A roller grill's left end housing is open on its outer side, and we need the panel that closes it. It must come off for repairs, let heat out and keep drips out.

Take x outward from the housing's food face, y from the front, z from the underside. The panel lies against the inside of the housing's lips at x 64.2: one along the top, 14 mm deep, one up the front, 6 mm. Inside, the front wall ends at y 0.8, the floor at z 0.8, the roof at z 169.2 and the food wall at x 0.8. The front corner slopes from (y 0, z 131) to (y 30, z 170).

It goes in from behind, past heater terminals that reach x 48 at z 124, or x 53 when hot, as the heaters grow 5 mm toward this end. M4 screws come up through the floor at x 55.2, y 25 and 172.5, and from behind at x 55.2, z 25 and 145, where the rear plane is y 344.2. People press on it when they lift the grill. We build 3,000 a year.

The panel has to slide in past terminals that are live in use, breathe, and not dent when the grill is lifted. I use 0.8 mm stainless 430. One stroke of a closed die turns the flanges and raises the louvres, which a press brake can't do.

Top, bottom and rear flanges are 16 mm. The front one is only 10 mm, so its edge passes the terminals at x 54.2, 6.2 mm clear when the heaters are cold. Hot ones leave only 1.2 mm, so the grill must be unplugged and cool before the panel slides in or out. The bottom and rear flanges have 5.4 mm holes for M4 clinch nuts, so no screw shows on the face.

Two 16 mm wide struts reach from the top flange to 0.6 mm short of the food wall. A push closes that gap, and then the wall takes the load.

Fifteen louvres, 52 mm long and 9 mm high, stand out 3.2 mm. They open downward, so drips run over them. Their shallow hoods have sloped ends, so that the sheet can stretch without tearing.

CAD program (FreeCAD, mm):

```python
"""Left cover, mirrored from the right one: outward from the food face is toward -X."""

import math
import FreeCAD as App
import Part
from FreeCAD import Vector

DEPTH = 345
HOUSING_W, HOUSING_H = 65, 170
NOSE_D, NOSE_H = 30, 39
SHEET = 0.8
FLANGE, FLANGE_HOLE, SEAM = 16, 9, 0.2
NUT_HOLE = 5.4
BEND = 2 * SHEET
COVER_X = HOUSING_W - SHEET
KNEE_Z = HOUSING_H - NOSE_H
STRUT_W, STRUT_Y = 16, (75, 215)
COVER_FRONT = 10  # the cover's front flange passes outside the heaters' terminals as it slides in
LOUVRE_L, LOUVRE_H, LOUVRE_OUT, LOUVRE_SLIT = 52, 9, 3.2, 1
LOUVRE_ROWS, LOUVRE_Z, ROW_PITCH, COLUMN_PITCH = 5, 51, 12.3, 75
LOUVRES = [(DEPTH / 2 + COLUMN_PITCH * column, LOUVRE_Z + ROW_PITCH * row) for column in (-1, 0, 1) for row in range(LOUVRE_ROWS)]
COVER_SCREWS = [(COVER_X - FLANGE_HOLE, y) for y in (25, DEPTH / 2)]
CAP_SCREW_X, CAP_SCREW_Z = COVER_X - FLANGE_HOLE, (25, HOUSING_H - 25)


def folded(plane, corners, start, end, t=SHEET):
    """Sheet on the left of the line through corners, bent to an inside radius t, from start to end along the third axis."""
    if plane == "XZ":
        a, b, c = (Vector(x, start, z) for x, z in corners)
        along = Vector(0, end - start, 0)
    else:
        a, b, c = (Vector(x, y, start) for x, y in corners)
        along = Vector(0, 0, end - start)
    first, second = (b - a).normalize() * t, (c - b).normalize() * t
    inside = b - first + second
    centre = inside - first + second
    bow = (first - second) * math.sqrt(0.5)
    outer_start, outer_end = b - first * 2, b + second * 2
    inner_start, inner_end = inside + second, inside - first
    profile = Part.Wire([
        Part.LineSegment(a, outer_start).toShape(),
        Part.Arc(outer_start, centre + bow * 2, outer_end).toShape(),
        Part.LineSegment(outer_end, c).toShape(),
        Part.LineSegment(c, c - first).toShape(),
        Part.LineSegment(c - first, inner_start).toShape(),
        Part.Arc(inner_start, centre + bow, inner_end).toShape(),
        Part.LineSegment(inner_end, a + second).toShape(),
        Part.LineSegment(a + second, a).toShape(),
    ])
    return Part.Face(profile).extrude(along)


def louvre_hood(inset=0):
    """The swell of one louvre above its lower edge; with an inset, the room inside it."""
    radius = (LOUVRE_H**2 + LOUVRE_OUT**2) / (2 * LOUVRE_OUT)
    axis_x = LOUVRE_OUT - radius
    r = radius - inset
    y = LOUVRE_L / 2 - LOUVRE_H
    d = r * math.sqrt(0.5)
    bottom, top = Vector(axis_x, -y - r, 0), Vector(axis_x, y + r, 0)
    right_bottom, right_top = Vector(axis_x + r, -y, 0), Vector(axis_x + r, y, 0)
    profile = Part.Wire([
        Part.Arc(bottom, Vector(axis_x + d, -y - d, 0), right_bottom).toShape(),
        Part.LineSegment(right_bottom, right_top).toShape(),
        Part.Arc(right_top, Vector(axis_x + d, y + d, 0), top).toShape(),
        Part.LineSegment(top, bottom).toShape(),
    ])
    swell = Part.Face(profile).revolve(Vector(axis_x, 0, 0), Vector(0, -1, 0), 80)
    return swell.common(Part.makeBox(LOUVRE_L, 2 * LOUVRE_L, 2 * LOUVRE_L, Vector(-inset, -LOUVRE_L, -LOUVRE_L)))


def cover_panel():
    """Slides in from the back, behind the lips of the housing, and is screwed at the bottom and rear. Two struts of its top flange butt on the wall."""
    front, back, top = SHEET + SEAM, DEPTH - SHEET, HOUSING_H - SHEET - SEAM
    top_flange = folded("XZ", [(COVER_X, top - BEND - SEAM), (COVER_X, top), (COVER_X - FLANGE, top)], NOSE_D + BEND, back - FLANGE - SHEET)
    struts = []
    strut_l = HOUSING_W - 2 * BEND
    for y in STRUT_Y:
        strut = Part.makeBox(strut_l, STRUT_W, SHEET, Vector(HOUSING_W / 2 - SEAM - strut_l / 2, y - STRUT_W / 2, top - SHEET))
        upright = [e for e in strut.Edges if abs(e.Vertexes[0].Z - e.Vertexes[1].Z) > SHEET / 2]
        struts.append(strut.makeFillet(4, upright))
    outline = [
        (front + BEND, SHEET + BEND),
        (back - BEND, SHEET + BEND),
        (back - BEND, top - BEND),
        (NOSE_D - SHEET, top - BEND),
        (front + BEND, KNEE_Z + BEND),
        (front + BEND, SHEET + BEND),
    ]
    wall = Part.Face(Part.makePolygon([Vector(COVER_X, y, z) for y, z in outline])).extrude(Vector(-SHEET, 0, 0))
    slit_l = LOUVRE_L + LOUVRE_SLIT
    wall = wall.cut([
        Part.makeBox(3 * SHEET, slit_l, LOUVRE_SLIT, Vector(COVER_X - 2 * SHEET, y - slit_l / 2, z - LOUVRE_SLIT))
        for y, z in LOUVRES
    ])
    return top_flange.multiFuse(struts + [
        wall,
        folded("XZ", [(COVER_X - FLANGE, SHEET), (COVER_X, SHEET), (COVER_X, FLANGE)], front + BEND, back - FLANGE),
        folded("XY", [(COVER_X, back - FLANGE), (COVER_X, back), (COVER_X - FLANGE, back)], FLANGE, top - BEND),
        folded("XY", [(COVER_X - COVER_FRONT, front), (COVER_X, front), (COVER_X, FLANGE)], 2 * BEND, KNEE_Z - SHEET),
    ]).removeSplitter()


def make_right_cover():
    louvres = [Vector(COVER_X, y, z) for y, z in LOUVRES]
    hood, room = louvre_hood(), louvre_hood(SHEET)
    cover_holes = [Part.makeCylinder(NUT_HOLE / 2, BEND, Vector(x, y, 0)) for x, y in COVER_SCREWS]
    cap_holes = [Part.makeCylinder(NUT_HOLE / 2, BEND, Vector(CAP_SCREW_X, DEPTH, z), Vector(0, -1, 0)) for z in CAP_SCREW_Z]
    return (
        cover_panel()
        .multiFuse([hood.translated(place) for place in louvres])
        .cut([room.translated(place) for place in louvres])
        .cut(cover_holes + cap_holes)
        .removeSplitter()
    )


result = make_right_cover().mirror(Vector(0, 0, 0), Vector(1, 0, 0))
Part.show(result)
```
